Part of a robot's connector box is closed by a plate that carries the two sockets to the control cabinet. The rest has a removable lid, and the sockets must stay in place when that lid is off.

Datum: the middle of the box's 450 × 180 mm outline, corner radius 12 mm; u runs along it.

- Covers the box from its end at u = -225 to the lid's edge near u = -90.
- Fixed by M5 screws at u = -214 and -104, v = ±79.
- Motor socket centred at (-176, 0): its body behind the plate is 33 × 108 mm, its flange 43 × 140 mm, with a gasket under it and M4 screws at ±16 and ±65 mm from its centre.
- Data socket at (-120, -32): M20 × 1.5 thread, 9 mm long, with its own seal.
- Foam gasket behind; IP64.
- 1,500 a year.

A flat plate does the whole job, so it is laser cut from 5052-H32 sheet, then tapped, tumbled and powder coated with its threads plugged. Both sockets screw straight into it, which saves loose nuts inside a box full of cables.

The plate holds a 600 V socket and lies on foam, so a coat all over would leave it without a sure earth. Before it is coated, a 10 mm circle round the M5 hole at (-104, 79) is therefore masked on the outside: there the screw's 8.5 mm head bears on bare metal and joins the plate to the earthed box. The box's designer is asked to keep the M5 thread under it free of paint.

Four millimetres is chosen for those threads: it gives the M4 screws one diameter of engagement and the M20 × 1.5 socket more than two turns. The plate is also stiff enough to press the foam between its four 5.5 mm screw holes.

The opening for the motor socket is 36 × 112 mm, which leaves at least 1 mm round the body and stays under its flange. The plate ends at u = -90.2, so a small gap remains and the lid lifts off without rubbing.

The model, in CadQuery:

```python
"""Connector plate."""

import cadquery as cq

CLEARANCE = {3: 3.4, 4: 4.5, 5: 5.5, 6: 6.6, 8: 9, 10: 11, 12: 13.5, 16: 17.5}  # ISO 273
BOX_SIZE = (450, 180, 110)
BOX_SPLIT, LID_T = -90, 4  # where connector plate and lid meet

LID_SCREW_U, LID_SCREW_V = (-214, BOX_SPLIT - 14), 79
LID_SCREWS = [(u, side * LID_SCREW_V) for u in LID_SCREW_U for side in (-1, 1)]

MOTOR_PORT, MOTOR_PORT_SCREWS, DATA_PORT = (-176, 0), [(u, v) for u in (-16, 16) for v in (-65, 65)], (-120, -32)  # size 24B housing

motor_opening = (
    cq.Workplane("XY")
    .center(*MOTOR_PORT)
    .box(36, 112, LID_T, centered=(True, True, False))
    .edges("|Z")
    .fillet(2)
)

# Coated with its threads plugged, and with a 10 mm circle masked on the outside, z = LID_T, round the M5 hole at (-104, 79): the plate's earth
plate = (
    cq.Workplane("XY", origin=(-BOX_SIZE[0] / 2, 0, 0))
    .box(BOX_SIZE[0] / 2 + BOX_SPLIT - 0.2, BOX_SIZE[1], LID_T, centered=(False, True, False))
    .edges("|Z and <X")
    .fillet(12)
    .cut(motor_opening)
    .faces(">Z")
    .workplane(origin=(0, 0, 0))
    .pushPoints(LID_SCREWS)
    .hole(CLEARANCE[5])
    # Motor socket screws, M4
    .pushPoints([(MOTOR_PORT[0] + u, v) for u, v in MOTOR_PORT_SCREWS])
    .hole(4)
    # Data socket, M20 x 1.5
    .pushPoints([DATA_PORT])
    .hole(20)
)

result = plate
```
